- Covers the filling mouth of a hot-water tank set into a stove's iron top.
- Datum: the upper face of the tank's flat rim, 4 mm below the cooking surface.
- Tank mouth 148 mm across, its upper edge rounded to a 7 mm radius; rim 180 mm across, in a round recess 184 mm across.
- The water simmers. Steam must escape, and the lid must never hold pressure.
- It must stay put when a pan brushes it, yet come off hot with one hand, using a hook of 3 mm wire.
- Nothing may stand higher than 10 mm above the cooking surface.
- Steam below, spills above, hot iron all round.
- 2,000 a year.

Weight alone should hold this lid, because any clamp could let pressure build up. In grey iron, sand-cast and enamelled against steam, it comes to about 1.5 kg: steady enough, and easily lifted by steam.

It rests on the tank's rim with a 178 mm disc, 3 mm clear of the recess all round. A shallow spigot, 144 mm across at its root and 5 mm deep, drops into the mouth, but the mouth's rounded edge leaves it 5 mm of play, so it is the recess that centres the lid, to within 3 mm. Even then the disc laps the flat of the rim by 5 mm. The outer band rises 8 mm from the rim, so it stands 4 mm above the cooking surface, and the middle is dished down to a 5 mm floor.

For the hook there is a cored pocket in the centre, 44 mm across and 13 mm deep, bridged by a bar 10 mm wide and 5 mm thick on two round feet. That leaves 20 mm beneath the bar for the hook. The pocket is closed below by 5 mm of iron, so no steam comes up at the cook's hand.

The bar stands on feet because the lid's centre of gravity lies level with the tank's rim. Under a bar set flush in the pocket, the wire would bear 5 mm below that, and the lid would tip over on the hook. The feet hold the bar 12 mm higher, and a notch 2 mm deep in the middle of its underside keeps the wire central. The notch is 4 mm wide at its root and flares to 8 mm, so that the wire finds it and still enters if the casting or the enamel comes out thick. The wire bears about 9 mm above the centre of gravity, and the bar stands 8 mm above the cooking surface, within the 10 mm allowed.

The part in CadQuery (millimetres):

```python
"""Reservoir lid."""

import cadquery as cq

STEP = 5
SAND_R = 2
LIFT_DEEP, LIFT_BAR = 13, (10, 5)  # lifting pocket and the bar across it
LIFT_TOP, LIFT_FOOT, LIFT_NOTCH = 12, 12, (4, 2)  # height of the bar's top, its round feet, and the notch for the wire
TANK_SEAT = 184
LID_POCKET = 44
TANK_D = 150


def turned(*profile):
    """Solid of revolution about Z from (radius, height) points; a third number rounds that corner."""
    points = [p[:2] for p in profile]
    half = cq.Sketch().polygon(points + points[:1])
    for r, z, radius in (p for p in profile if len(p) > 2):
        half = half.reset().vertices(cq.selectors.NearestToPointSelector((r, z, 0))).fillet(radius)
    return cq.Workplane("XZ").placeSketch(half.reset()).revolve(360, (0, 0, 0), (0, 1, 0))


def pocket_boss(d, t):
    """What holds a lifting pocket under a plate t thick."""
    r, deep = d / 2, LIFT_DEEP + STEP
    return turned((0, 0), (r + 12, 0), (r + 12, -t), (r + 7, -t, SAND_R), (r + 3, -deep, SAND_R), (0, -deep))


def lifting_pocket(d):
    """Cored pocket that gives a hook room under the lifting bar."""
    return turned((0, 0), (d / 2, 0), (d / 2 - 3, -LIFT_DEEP, SAND_R), (0, -LIFT_DEEP))


def lifting_bar(d):
    """Bar on two feet across a pocket; its notch holds a hook's wire above the lid's centre of gravity."""
    (width, height), (notch, deep) = LIFT_BAR, LIFT_NOTCH
    x, low = (d + LIFT_FOOT) / 2 + 1, LIFT_TOP - height
    bar = (
        cq.Workplane("XY", origin=(0, 0, low))
        .box(2 * x, width, height, centered=(True, True, False))
        .edges()
        .fillet(SAND_R / 2)
    )
    # The notch flares at 45 degrees, and its cutter starts 1 mm below the bar
    root, mouth = notch / 2, notch / 2 + deep + 1
    flare = [(-mouth, low - 1), (-root, low + deep), (root, low + deep), (mouth, low - 1)]
    bar = bar.cut(cq.Workplane("XZ").polyline(flare).close().extrude(width, both=True))
    foot_top = low + height / 2
    foot = turned((0, 0), (LIFT_FOOT / 2, 0), (LIFT_FOOT / 2 - 0.5, foot_top), (0, foot_top))
    return bar.union(foot.translate((-x, 0, 0))).union(foot.translate((x, 0, 0)))


r, spigot = TANK_SEAT / 2 - 3, TANK_D / 2 - 3
result = (
    turned((0, 0), (54, 0), (62, 8), (r - 0.3, 8, SAND_R), (r, 0), (spigot, 0, SAND_R), (spigot - 3, -STEP), (0, -STEP))
    .union(pocket_boss(LID_POCKET, STEP))
    .cut(lifting_pocket(LID_POCKET))
    .union(lifting_bar(LID_POCKET))
)
```
